Two heavy battery packs slide side by side into a drone's battery box. Design the piece between them, which carries their inner edges and keeps them apart.

Datum: the tops of two square tubes, 8 wide, that lie across the box at 88 either side of its middle. The piece is bonded to them.

- The box floor is 8 below the datum; 278 is free from front to rear.
- Packs: 126 wide, 190 long, 75 high, 3.66 kg each, centred 66 either side of the centre line. Their outer edges ride 2 above the datum.
- Pull straps, 20 wide, run under the packs' middles.
- People push packs in from the rear without looking, often with gloves on.
- Load: half of each pack at 2.1 g, 75 N in all.
- 60 a year.

The packs leave a 6 mm gap, so the fin between them is 5 wide and each pack has 0.5 mm of play. It stands 12 above the sole, enough to steer a pack.

The sole is 2 thick, which puts the inner edges level with the outer ones. It is 29 wide, so each pack gets a 12 mm track, well clear of its strap.

Blind loading shapes the ends. The sole is 268 long, within the 278 that is free, and its last 24 mm at each end ramp down to the floor for a pack to climb on. A ramp that keeps the sole's full thickness meets the floor after 20 mm, but ends in an upright edge 2 high, and a pack pushed in along the floor hits it. So the top of each ramp runs on at the same slope for another 4 mm, with the underside flat on the floor there; that leaves a lip of 0.4. The fin narrows from 5 to 1.2 over its last 20 mm and parts two packs that arrive slightly askew.

The fin is hollow between its points, with 1.2 mm walls, to save weight. Printed PA12 slides well and makes ramps, fin and sole in one piece; at 60 a year no mould would pay.

CAD program (build123d, mm):

```python
"""Pack divider. The runner between the packs, with a hollow fin that is pointed at both ends."""

from build123d import *

BEARER = 8
COVER_WALL = 1.2
PACK_SIZE = (126, 190, 75)
PACK_X = 66
PACK_PLAY = 0.5
RUNNER_T = 2
RUNNER_W = 12
RUNNER_H = 14
RUNNER_L = 260
RUNNER_RAMP = 20
RUNNER_TOE = 4  # beyond RUNNER_L at each end, flat on the floor
LOW = (Align.CENTER, Align.CENTER, Align.MIN)
CUT = Mode.SUBTRACT
UP = (0, 0, 1)


def outline(points, radius=0, plane=Plane.XY):
    """A polygon with rounded corners."""
    with BuildSketch(plane) as shape:
        with BuildLine():
            Polyline(*points, close=True)
        make_face()
        if radius:
            fillet(shape.vertices(), radius)
    return shape.sketch


def add_runner(left, right):
    """A sole along y that lies on the bearers, with a ramp down to the floor at each end, which thins to a low lip."""
    end = RUNNER_L / 2
    tip, lip = end + RUNNER_TOE, RUNNER_T - RUNNER_TOE * BEARER / RUNNER_RAMP
    under = [(-tip, -BEARER), (-end, -BEARER), (RUNNER_RAMP - end, 0), (end - RUNNER_RAMP, 0), (end, -BEARER), (tip, -BEARER)]
    top = [(tip, lip - BEARER), (end - RUNNER_RAMP, RUNNER_T), (RUNNER_RAMP - end, RUNNER_T), (-tip, lip - BEARER)]
    extrude(outline(under + top, plane=Plane.YZ.offset(left)), amount=right - left, dir=(1, 0, 0))


half, end = PACK_X - PACK_SIZE[0] / 2 - PACK_PLAY, RUNNER_L / 2 - RUNNER_RAMP
side = [(0.6, -end), (half, RUNNER_RAMP - end), (half, end - RUNNER_RAMP), (0.6, end)]
with BuildPart() as divider:
    add_runner(-half - RUNNER_W, half + RUNNER_W)
    extrude(outline(side + [(-x, y) for x, y in side[::-1]]), amount=RUNNER_H, dir=UP)
    with Locations((0, 0, RUNNER_T)):
        Box(2 * (half - COVER_WALL), 2 * (end - RUNNER_RAMP), RUNNER_H, align=LOW, mode=CUT)

result = divider.part
```
